In a small robot arm, this part joins the upper arm to the elbow and holds the elbow on both sides. The datum is the elbow axis where it crosses the joint's middle plane.

- The upper arm's bracket meets it 57 mm from the axis, on four M3 screws spaced evenly on a 14 mm circle, at 45° to the axis.
- On the left is a servo horn, its face 25.75 mm from the middle, with four M3 threads on a 14 mm circle. The screw in its middle has a 5.6 mm head and goes in last, from outside.
- On the right is a flanged ball bearing, 8 mm across with an 11 mm flange. The flange's underside sits 27.75 mm from the middle.
- Horn and bearing must share one axis.
- The elbow holds 0.37 N m, and 2 N m at stall.
- A 9 mm bundle of leads must be tied to the right side with a 2.5 mm strap.
- Low mass matters. Volume: 1,000 a year.

Two supports on one axis and a flat joint opposite make a U. I bend it from 2 mm 5052-H32, 55.5 mm over the legs, so that the left leg lies on the horn's face and the right one takes the bearing's flange on its outside.

The legs are deeper than the web is wide, and the first would foul a plain brake punch at the second bend. So the blank is formed over a mandrel. Bending can't line up two holes well enough for a bearing, so both are reamed together afterwards to 8.03 mm. The left bore only takes the head of the horn's middle screw; the horn itself is placed by its four screws. So the fork is held by their 3.2 mm holes while it is reamed, which brings the horn within about 0.1 mm of the bearing's axis. The bearing slips in with retaining compound.

The legs are 27 mm wide. At stall the left one takes 2 N m on edge: 2,000 / (2 x 27² / 6) = 8 MPa. The web is worse off, for the same torque twists it on the way to the bracket's screws: 2,000 / (27 x 2² / 3) = 56 MPa in shear. 5052-H32 yields in shear at about 110 MPa, so it holds.

For the leads, a slot and an open notch in the right leg leave a 6 mm neck, turned 35° to the leg. The strap goes round the neck and can't slide.

The model, in FreeCAD:

```python
"""Upper fork."""

import math
import FreeCAD as App
import Part
from FreeCAD import Vector

SIDES = (-1, 1)  # right, left
PLATE = 2  # this part's sheet; every inside bend radius is one thickness
PLATE_FOLD = 2 * PLATE  # outside bend radius
M3_CLOSE = 3.2
HORN_CIRCLE = 14
FORK_WIDTH = 55.5
FORK_LENGTH = 57
FORK_BREADTH = 27
PIVOT_BEARING = (3, 8, 4, 11)  # bore, outside, width, flange
PIVOT_SEAT = PIVOT_BEARING[1] + 0.03  # reamed; the bearing slips in by hand, with retaining compound
FORK_TIE_AT, FORK_TIE_ANGLE = (10, -10), 35  # the harness is tied to the upper fork's right leg here
TIE_SLOT = (2, 3.5)
TIE_NECK = 6


def polar(radius, degrees):
    return radius * math.cos(math.radians(degrees)), radius * math.sin(math.radians(degrees))


FORK_TIE = App.Placement(
    Vector(FORK_TIE_AT[0], -FORK_WIDTH / 2, FORK_TIE_AT[1]),
    App.Rotation(Vector(1, 0, 0), 90) * App.Rotation(Vector(0, 0, 1), FORK_TIE_ANGLE),
)  # on the upper fork; the harness runs along its y


def bolt_circle(start=45):
    """The four M3 holes of a servo horn."""
    return [polar(HORN_CIRCLE / 2, start + 90 * k) for k in range(4)]


def bent_block(length, breadth, inset):
    """A block with the bends' rounding along its top, inset from the sheet's outer face."""
    block = Part.makeBox(breadth + 2 * inset, FORK_WIDTH - 2 * inset, length,
                         Vector(-breadth / 2 - inset, -FORK_WIDTH / 2 + inset, -length - inset))
    top = [e for e in block.Edges if e.BoundBox.XLength > 1 and e.CenterOfMass.z > -inset - 0.01]
    return block.makeFillet(PLATE_FOLD - inset, top)


def fork(length, breadth, lightening, web_holes, web_centre):
    """A U-bracket: its web's outer face on z = 0, its legs down to the joint's axis."""
    half, wide = breadth / 2, FORK_WIDTH / 2

    # the bent sheet, with room to trim
    room = (length + breadth, 2 * breadth)
    sheet = bent_block(*room, 0).cut(bent_block(*room, PLATE))

    # its front view, with round ends about the joint's axis
    y = -FORK_WIDTH
    a, b = Vector(-half, y, -length), Vector(-half, y, PLATE)
    c, d = Vector(half, y, PLATE), Vector(half, y, -length)
    front = Part.Face(Part.Wire([
        Part.LineSegment(a, b).toShape(),
        Part.LineSegment(b, c).toShape(),
        Part.LineSegment(c, d).toShape(),
        Part.Arc(d, Vector(0, y, -length - half), a).toShape(),
    ]))
    bracket = sheet.common(front.extrude(Vector(0, 2 * FORK_WIDTH, 0)))

    # holes through both legs
    leg_holes = [(PIVOT_SEAT, 0, -length)]
    leg_holes += [(M3_CLOSE, x, z - length) for x, z in bolt_circle(0)]
    leg_holes += [(M3_CLOSE, 0, d - length) for d in lightening]
    tools = [Part.makeCylinder(diameter / 2, FORK_WIDTH + 2, Vector(x, -wide - 1, z), Vector(0, 1, 0))
             for diameter, x, z in leg_holes]

    # holes through the web
    tools.append(Part.makeCylinder(web_centre / 2, PLATE + 2, Vector(0, 0, -PLATE - 1)))
    tools += [Part.makeCylinder(M3_CLOSE / 2, PLATE + 2, Vector(x, y, -PLATE - 1)) for x, y in web_holes]
    return bracket.cut(tools)


bracket = fork(FORK_LENGTH, FORK_BREADTH, (20.5, 39.5), bolt_circle(), 6)

# a slot and a notch for the harness's tie
for side, width in zip(SIDES, (TIE_SLOT[0], 3 * TIE_SLOT[0])):
    middle = side * (TIE_NECK + width) / 2
    slot = Part.makeBox(width, TIE_SLOT[1], PLATE + 2, Vector(middle - width / 2, -TIE_SLOT[1] / 2, -PLATE - 1))
    slot = slot.makeFillet(0.4, [e for e in slot.Edges if e.BoundBox.ZLength > PLATE])
    bracket = bracket.cut(slot.transformed(FORK_TIE.toMatrix()))

result = bracket.removeSplitter()
Part.show(result)
```
